- An operator lifts a loaded cassette by two of these, held together in one gloved hand. Worst load on each: 120 N, pulled away from its pivot.
- Datum: the pivot axis, a 3 mm steel rod held in both walls of a channel.
- The channel is 99 mm wide between its walls. Its floor is 4.5 mm below the axis and its top edge 5 mm above it. It runs on 111 mm from the axis on the side where the handle folds.
- Folded, the handle must lie wholly below the channel's top edge, and it should drop there by its own weight.
- The second handle's axis is 40 mm away and parallel. It folds the opposite way; one item should serve both.
- Cleanroom air up to 60 °C, water drops, alcohol wipes.
- 6,000 a year.

At 6,000 a year a mould pays, and glass-filled nylon (PA6-GF30) gives a stiff, light handle. It is a U, 95 mm wide, which leaves 2 mm of float at each wall.

The bar is 8 × 8 mm. Its round ends turn 0.5 mm clear of the channel's floor, and the folded handle stays about 1 mm below the top edge. Pockets in both faces make an H section with 1.8 mm walls and a 2.2 mm web, so the moulding cools evenly. Four 1.6 mm ribs cross the pockets in each face.

With 120 N at mid-grip, 120 × 87 / 4 on 75 mm³ gives 35 MPa, well within the material.

Both faces are alike, with 1° of draft from the middle plane, so one moulding fits either side when turned over. The eyes are bored 3.3 mm to run freely on the rod. The grip's outer edge is on average 53.5 mm from the axis, and the grip slants by 5°. Between the legs there is 79 mm, which is tight for a large glove.

The handle misses one wish: it doesn't drop home when the operator lets go. The axes are 40 mm apart, so two grips held together lean about 17° past upright and then rest on each other. Each must be pushed back over upright by hand, from where it falls into the channel, and the cassette's instructions must say so.

No shape of the handle cures this within the brief. Even one as long as the channel's 111 mm would lean about 8° past upright, and a channel 9.5 mm deep leaves no room to crank the grip. A stop at upright would keep the grips 32 mm apart, so they couldn't be held together. A light torsion spring on each rod could push the handle back over upright, but it adds two parts that rub in cleanroom air. The lead engineer has to choose between the springs and the push by hand, which is the simpler.

The part in build123d (millimetres):

```python
"""Handle. An H section, alike on both faces, so one moulding serves both sides. It turns about x."""

from math import radians, tan
from build123d import *

HANDLE_W, HANDLE_REACH, HANDLE_BAR, HANDLE_R, GRIP_SLANT = 95, 53.5, 8, 11, 5
HANDLE_WALL, HANDLE_WEB, HANDLE_EDGE, DRAFT = 1.8, 2.2, 0.5, 1
HANDLE_RIB, GRIP_RIB_X, LEG_RIB_Y = 1.6, 14.5, 30
EYE_BORE, EYE_BARREL = 3.3, 6.5  # the bore runs free on the rod


def handle_band(inset):
    """The handle's U in plan, drawn in by inset on both edges and running on past the eyes."""
    half = HANDLE_W / 2
    rise = half * tan(radians(GRIP_SLANT))
    with BuildSketch() as band:
        Polygon((-half, -half), (half, -half), (half, HANDLE_REACH - rise), (-half, HANDLE_REACH + rise),
                align=None)
        outline = fillet(band.vertices().sort_by(Axis.Y)[-2:], HANDLE_R)
        if inset:
            offset(outline, -inset)
        offset(outline, inset - HANDLE_BAR, mode=Mode.SUBTRACT)
        split(bisect_by=Plane.ZX.offset(-HANDLE_BAR))
    return band.sketch


half = HANDLE_BAR / 2
bow, trough = handle_band(0), handle_band(HANDLE_WALL)
with BuildPart() as pockets:
    with BuildSketch(Plane.XY.offset(-half)):
        add(trough)
        split(bisect_by=Plane.ZX.offset(HANDLE_WALL))
        with Locations((0, LEG_RIB_Y)):
            Rectangle(HANDLE_W, HANDLE_RIB, mode=Mode.SUBTRACT)
        with Locations((-GRIP_RIB_X, HANDLE_REACH), (GRIP_RIB_X, HANDLE_REACH)):
            Rectangle(HANDLE_RIB, 3 * HANDLE_BAR, mode=Mode.SUBTRACT)
    extrude(amount=half - HANDLE_WEB / 2, taper=DRAFT)
    fillet(pockets.edges().group_by(Axis.Z)[-1], HANDLE_EDGE)
with BuildPart() as handle:
    extrude(bow, half, taper=DRAFT)
    fillet(handle.edges().group_by(Axis.Z)[-1], HANDLE_EDGE)
    mirror(pockets.part, Plane.XY, mode=Mode.SUBTRACT)
    mirror(about=Plane.XY)
    with BuildSketch(Plane.YZ):  # round ends
        Rectangle(2 * HANDLE_BAR, 2 * HANDLE_BAR, align=(Align.MAX, Align.CENTER))
        Circle(half, mode=Mode.SUBTRACT)
    extrude(amount=HANDLE_W, both=True, mode=Mode.SUBTRACT)
    with GridLocations(HANDLE_W - HANDLE_BAR, 0, 2, 1):
        Cylinder(EYE_BARREL / 2, HANDLE_BAR - HANDLE_WALL, rotation=(0, 90, 0))
    Cylinder(EYE_BORE / 2, HANDLE_W, rotation=(0, 90, 0), mode=Mode.SUBTRACT)

result = handle.part
```
